A sheet-metal worker squeezes this all day, often in gloves, and pushes the tool forward with it between cuts. It covers the bare end of a pressed steel handle.

Dimensions run from the handles' hinge, x toward the hand, y outward from the tool's centre line, tool shut.
- The steel is a channel 14.2 mm wide with its open side toward the centre line. It ends at x = 160.5.
- Its back lies at y = 23.3 at x = 98.5 and at y = 27 at the end. It is 7.7 mm deep at the first point and 6.6 mm at the second. Ahead of the first point it deepens evenly, to 13.5 mm at x = 64.5. The outer corners of its back have a 4.5 mm radius.
- Three saw teeth, 0.8 mm high, stand on its open edges at x = 120.5, 132.5 and 144.5.
- The other handle's grip keeps to the far side of the centre line. A full squeeze brings this one about 3 mm closer to it.

Palm load is 355 N at x = 130. The tool also hangs by this part from a 3.5 mm wire hook. Volume: 100,000 a year.

The grip must cushion the palm, stay on the steel and hang the tool. I mould it in one piece in a firm TPE, about 90 Shore A, in two mould halves with a long side core for the socket.

It is 23 mm thick, which puts about 4.4 mm over each flank of the steel. Two horns at the front bound a recess for the forefinger, so the hand can push forward without sliding onto the steel. The rear end flares to stop it sliding off.

The socket is smaller than the steel by 0.05 mm a wall near the mouth and 0.6 mm at its floor. It therefore starts easily and tightens as it is pressed home, and the saw teeth bite into its wall.

The hanging eye is 5 mm thick with a 4.4 mm hole. It sits on the inner edge, where it adds no length, and stays 5 mm from the centre line, so a full squeeze doesn't bring it across.

The model, in CadQuery:

```python
"""Left grip. x starts at the blades' pivot, 25.5 mm ahead of the handles' hinge."""

from math import cos, dist, radians, sqrt, tan
import cadquery as cq

HINGE = (25.5, 0)  # the two handles turn on each other here
SHEET, BEND_R = 1.8, 2.7
LEFT_W = 14.2  # outer width of the steel channel
BACK_KNEE = (79, 20.5)
EAR_R = 7
INNER_ANGLE = 13
TANG_ANGLE, TANG_X, TANG_END, TANG_TAPER = 3.5, 124, 186, 1
GRIP_T = 23
MOUTH_X, SQUEEZE_MOUTH, SQUEEZE_END = 90, 0.05, 0.6  # how much the socket is inside the back and each wall
GRIP_EDGE = [(0, 0), (0.3, 0.04), (0.55, 0.13), (0.76, 0.29), (0.91, 0.53), (0.98, 0.8), (1, 1)]  # share of height and of inset
GRIP_BODY = [(87.2, 13, 89.2, 13.4), (89.1, 7.3, 90.3, 8.1), (92, 5.9, 92.5, 7.1), (102, 8.1, 102, 9.6), (117, 11.3, 117, 13.1),
             (132, 13.6, 132, 15.5), (148, 13.3, 148, 15.3), (165, 12.7, 165, 14.7), (178, 13.6, 178, 15.6), (185, 14.8, 184, 16.7),
             (190, 18.8, 187, 19.7), (191.5, 25, 188, 24), (190, 30.3, 187.5, 26.7), (186.5, 31.8, 186.2, 26.8),
             (182, 30, 183.5, 24), (176, 28.4, 177, 21.6), (162, 27.6, 162, 20.8), (148, 28.1, 148, 21.7), (134, 28.7, 134, 22.4)]
FINGER_HORNS = [(122, 28, 122, 21.7), (114, 31, 113.5, 23.5), (109.5, 36.3, 109.8, 26), (106.8, 38.4, 108.2, 27), (104.8, 36, 107, 25.5),
                (104.2, 29, 105.5, 21.5), (101.5, 25, 102, 18.2), (96.5, 24, 96, 16.6), (91, 25.8, 90.5, 18), (87.5, 29.3, 88, 21.8),
                (85.6, 30.4, 86.9, 23), (83.8, 28, 86.3, 21.5), (83.2, 21, 86.8, 18)]
HANGER_AT, HANGER_R, HANGER_HOLE = (174.3, 10.5), 5.5, 4.4
HANGER_T = 5


def along(centre, offset, angle, x):
    """The point at x on a line of that slope which passes offset above centre."""
    return x, centre[1] + (x - centre[0]) * tan(radians(angle)) + offset / cos(radians(angle))


def tang_edge(x):
    """The open edge of a handle, deep inside its grip."""
    return along(along(HINGE, -EAR_R, INNER_ANGLE, TANG_X), 0, TANG_ANGLE + TANG_TAPER, x)


def squeeze(x):
    return SQUEEZE_MOUTH + (SQUEEZE_END - SQUEEZE_MOUTH) * (x - MOUTH_X) / (TANG_END - MOUTH_X)


def grip_socket(width, start=70):
    """The room in a grip: it starts easily, tightens toward its floor, and is pressed on until the handle bottoms."""
    back = [along(BACK_KNEE, -squeeze(x), TANG_ANGLE, x) for x in (start, TANG_END)]
    flank = [(x, width / 2 - squeeze(x)) for x in (start, TANG_END)]
    plan = (
        cq.Workplane("XZ")
        .workplane(offset=-40)
        .polyline([(x, -z) for x, z in flank] + flank[::-1])
        .close()
        .extrude(80)
    )
    return (
        cq.Workplane("XY")
        .workplane(offset=-width)
        .polyline([*back, tang_edge(TANG_END), tang_edge(TANG_X), along(HINGE, -EAR_R, INNER_ANGLE, start)])
        .close()
        .extrude(2 * width)
        .edges(cq.selectors.NearestToPointSelector((*tang_edge(TANG_X), 0)))
        .fillet(50)
        .intersect(plan)
        # the two long edges of the back
        .edges()
        .filter(lambda e: e.Length() > 100)
        .fillet(BEND_R + SHEET - SQUEEZE_MOUTH)
    )


def grip_body(horns):
    """A solid grip: its outline on the parting plane, rounded off to two flat flanks."""
    rows = GRIP_BODY + horns
    steps = [0]
    for a, b in zip(rows, rows[1:] + rows[:1]):
        steps.append(steps[-1] + sqrt(dist(a[:2], b[:2]) + dist(a[2:], b[2:])))
    sections = []
    for rise, inset in GRIP_EDGE:
        points = [cq.Vector(x + (u - x) * inset, y + (v - y) * inset, rise * GRIP_T / 2) for x, y, u, v in rows]
        outline = cq.Edge.makeSpline(points, periodic=True, parameters=steps)
        sections.append(cq.Wire.assembleEdges([outline]))
    return cq.Workplane(obj=cq.Solid.makeLoft(sections)).mirror("XY", union=True)


def left_grip_body():
    hanger = (
        cq.Workplane("XY", origin=(HANGER_AT[0], HANGER_AT[1] + 0.5, -HANGER_T / 2))
        .slot2D(1 + 2 * HANGER_R, 2 * HANGER_R, 90)
        .extrude(HANGER_T)
        .faces("|Z")
        .edges()
        .fillet(1.2)
    )
    return (
        grip_body(FINGER_HORNS)
        .union(hanger)
        .faces(">Z")
        .workplane(origin=(*HANGER_AT, 0))
        .hole(HANGER_HOLE)
    )


result = left_grip_body().cut(grip_socket(LEFT_W))
```
